- Straightens the water behind a waterjet's three-bladed impeller and holds the shaft's tail bearing. Sea water; 20 a year.
- Positions along the jet's axis from the transom's outer face, forward positive.
- Forward: centres in a 166 bore that runs from 15 to 24, and seats on the transom at 0.
- Holds a wear ring of 154 outside, pressed in from 23.5 back to -50 and kept from turning.
- Impeller hub: 44 across, ends at -48. The impeller turns clockwise, seen from astern.
- Tail bearing: 26 outside, 30 long, front at -54. Water must flow through it and away aft.
- Aft: a 152 register, 4 deep, joins the outlet at -112; the waterway there is 140.
- Four M8 bolts on a 188 circle clamp everything.
- Flow about 80 l/s, turned by 24 N m, 34 at peak.

The vanes come first. At a radius of 60 mm the water swirls at 24 / (82 kg/s × 0.06 m) = 4.9 m/s and moves aft at about 5.8 m/s, so it arrives some 40 degrees off the axis. The leading edges lean about 38 degrees, and the tails run straight aft. Five vanes behind three blades never meet all the wakes at once.

Curved vanes 4 mm thick between a hub and a ring are hard to reach with a cutter, so I investment cast the piece in A356 and turn only the fits. The walls are 6 mm round the wear ring and at the tail.

The 44 mm hub continues the impeller's. It is bored 25.92 for a press fit on the bearing, with a 12 mm drain behind it. An M5 screw through the wall locks the wear ring. The 206 mm flange takes the four bolts, which pass outside the 166 mm body.

CAD program (CadQuery, mm):

```python
"""Stator."""

import math
import cadquery as cq

CLEAR = {3: 3.4, 4: 4.5, 5: 5.5, 6: 6.6, 8: 9, 10: 11, 12: 13, 16: 17.5, 20: 20.5, 4.2: 4.6, 4.8: 5.5}
LEAD_IN = 0.8

JET_BORE, JET_FLANGE, JET_PCD = 140, 206, 188
WEAR_RING = 154
WEAR_RING_ENDS = (-50, 24)
WEAR_RING_PLAY = 0.5
STATOR_END = -116
STATOR_FLANGE = 12
STATOR_OUTSIDE = 166
STATOR_SPIGOT = WEAR_RING_ENDS[1] - WEAR_RING_PLAY
STATOR_TAIL = 152
STATOR_HUB, STATOR_DRAIN, HUB_FRONT, VANES = 44, 12, -54, 5
VANE_LEAD, VANE_STRAIGHT, VANE_TRAIL, VANE_CAMBER, VANE = -56, -96, -110, 14, 4
VANE_VIEW = cq.Plane(origin=(0, 0, 0), xDir=(0, -1, 0), normal=(-1, 0, 0))  # the impeller turns from x to y, so the vane on x leans its leading edge toward -y
RING_SCREW, RING_SCREW_Z = 5, -36
BUSH, BUSH_LENGTH = 26, 30  # the shaft's water-lubricated tail bearing
BUSH_SEAT = BUSH - 0.08


def turned(*points):
    """A round piece, from the (radius, z) corners of half its section."""
    return cq.Workplane("XZ").polyline(points).close().revolve(360, (0, 0), (0, 1))


def vane_section():
    """Across a vane, from its leading edge, which meets the impeller's swirl, to its straight tail."""
    rise = VANE_LEAD - VANE_STRAIGHT
    radius = (VANE_CAMBER**2 + rise**2) / (2 * VANE_CAMBER)
    half_turn = math.atan2(VANE_CAMBER, rise)
    middle = (-VANE / 2 + radius * (1 - math.cos(half_turn)), VANE_STRAIGHT + radius * math.sin(half_turn))
    return (
        cq.Workplane(VANE_VIEW)
        .moveTo(-VANE / 2, VANE_STRAIGHT)
        .lineTo(-VANE / 2, VANE_TRAIL)
        .lineTo(VANE / 2, VANE_TRAIL)
        .lineTo(VANE / 2, VANE_STRAIGHT)
        .tangentArcPoint((VANE_CAMBER, VANE_LEAD - VANE), relative=False)
        .lineTo(VANE_CAMBER, VANE_LEAD)
        .lineTo(VANE_CAMBER - VANE / 2, VANE_LEAD)
        .threePointArc(middle, (-VANE / 2, VANE_STRAIGHT))
        .close()
    )


def stator_casting():
    bore, seat, outside, tail = JET_BORE / 2, WEAR_RING / 2, STATOR_OUTSIDE / 2, STATOR_TAIL / 2 - 0.03
    aft, fore, shoulder, spigot = STATOR_END, STATOR_SPIGOT, WEAR_RING_ENDS[0], outside - 0.06
    casting = turned(
        (bore, aft), (tail, aft), (tail, -70), (outside, HUB_FRONT), (outside, -STATOR_FLANGE), (JET_FLANGE / 2, -STATOR_FLANGE), (JET_FLANGE / 2, 0),
        (spigot, 0), (spigot, fore - 1), (spigot - 1, fore), (seat + 1, fore), (seat, fore - 1), (seat, shoulder), (bore, shoulder),
    )
    vane = vane_section().extrude(-(bore + 1))
    for k in range(VANES):
        casting = casting.union(vane.rotate((0, 0, 0), (0, 0, 1), 360 * k / VANES))
    hub = turned((0, STATOR_END + 2), (12, STATOR_END + 2), (STATOR_HUB / 2, VANE_STRAIGHT), (STATOR_HUB / 2, HUB_FRONT), (0, HUB_FRONT))
    return casting.union(hub)


bush_end = HUB_FRONT - BUSH_LENGTH
hub_bore = turned(
    (0, STATOR_END),
    (STATOR_DRAIN / 2, STATOR_END),
    (STATOR_DRAIN / 2, bush_end - 6),
    (BUSH / 2 - 2, bush_end - 6),
    (BUSH / 2 - 2, bush_end),
    (BUSH_SEAT / 2, bush_end),
    (BUSH_SEAT / 2, HUB_FRONT - LEAD_IN),
    (BUSH_SEAT / 2 + LEAD_IN, HUB_FRONT),
    (0, HUB_FRONT),
)
flange_holes = cq.Workplane("XY").polarArray(JET_PCD / 2, 45, 360, 4).circle(CLEAR[8] / 2).extrude(-STATOR_FLANGE)
ring_screw_hole = (
    cq.Workplane("XZ", origin=(0, STATOR_OUTSIDE / 2 + 0.5, RING_SCREW_Z))
    .circle(RING_SCREW / 2)
    .extrude((STATOR_OUTSIDE - WEAR_RING) / 2 + 1.5)
)

result = stator_casting().cut(hub_bore).cut(flange_holes).cut(ring_screw_hole)
```
